Every slot of our motor's stator core needs insulation between the copper and the steel. There are 12 slots a motor, 60,000 a year.

Radii count from the motor's axis. A slot lies between two teeth with parallel sides, 3.4 wide, so its flanks open at 15 degrees each side of its middle. It runs from radius 14.4, where the corners have R0.3, to a round floor of R2.9 at 20.8. A 1.8 wide mouth opens inward. The core is 68 long with sharp punched edges, and the coil heads start 2.7 beyond each end.

71 wires of 0.45 are drawn in through the mouth, and need as much of the slot as possible. The bus is 320 V and the winding may reach 140 °C. Varnish fixes everything afterwards.

Film takes the least room, so the liner is polyester (PET), 0.25 thick, ordered in a class F grade for the 140 °C. It starts as a plain rectangle from a steel-rule die and is bent hot over a form of the slot. It then lies flat on both flanks and the round floor.

It is 73 long. The 2.5 that stands out at each end keeps wires off the core's sharp edges and adds creepage, and still ends 0.2 before the coil heads begin.

The legs stop at radius 14.7, just clear of the slot's corner radius. Higher up they would buckle in the corners and narrow the way in for the wires. The top therefore stays open, and the mouth needs its own closure once the coil is in.

The model, in CadQuery:

```python
"""Slot liner."""

from math import cos, radians, sin, tan
import cadquery as cq

SHEET_T, SHEETS = 0.5, 136      # a sheet more or less holds the stack's length within 0.25
STACK_L = SHEETS * SHEET_T
SLOTS = 12
SLOT_PITCH = 360 / SLOTS
TOOTH_W = 3.4
SLOT_TOP, SLOT_FLOOR, SLOT_TOP_R = 14.4, 20.8, 0.3
FILM_T, CUFF = 0.25, 2.5        # polyester film; it stands out of the stack by the cuff
LINER_TOP = SLOT_TOP + SLOT_TOP_R
FLANK = radians(SLOT_PITCH / 2)
SLOT_R = (SLOT_FLOOR * sin(FLANK) - TOOTH_W / 2) / (1 + sin(FLANK))   # the round floor meets both flanks


def flank_point(x, inset=0):
    """On the upper flank of a slot that lies along +X between parallel teeth."""
    return x, x * tan(FLANK) - (TOOTH_W / 2 + inset) / cos(FLANK)


def slot_shape(top, inset=0):
    r = SLOT_R - inset
    (x0, y0), (x1, y1) = flank_point(top, inset), flank_point(SLOT_FLOOR - SLOT_R - r * sin(FLANK), inset)
    return (
        cq.Workplane("XY")
        .moveTo(x1, y1)
        .lineTo(x0, y0)
        .lineTo(x0, -y0)
        .lineTo(x1, -y1)
        .threePointArc((SLOT_FLOOR - inset, 0), (x1, y1))
        .close()
    )


length = STACK_L + 2 * CUFF
outer = slot_shape(LINER_TOP).extrude(length)
inner = slot_shape(LINER_TOP, FILM_T).extrude(length)
liner = outer.cut(inner)

result = liner
```
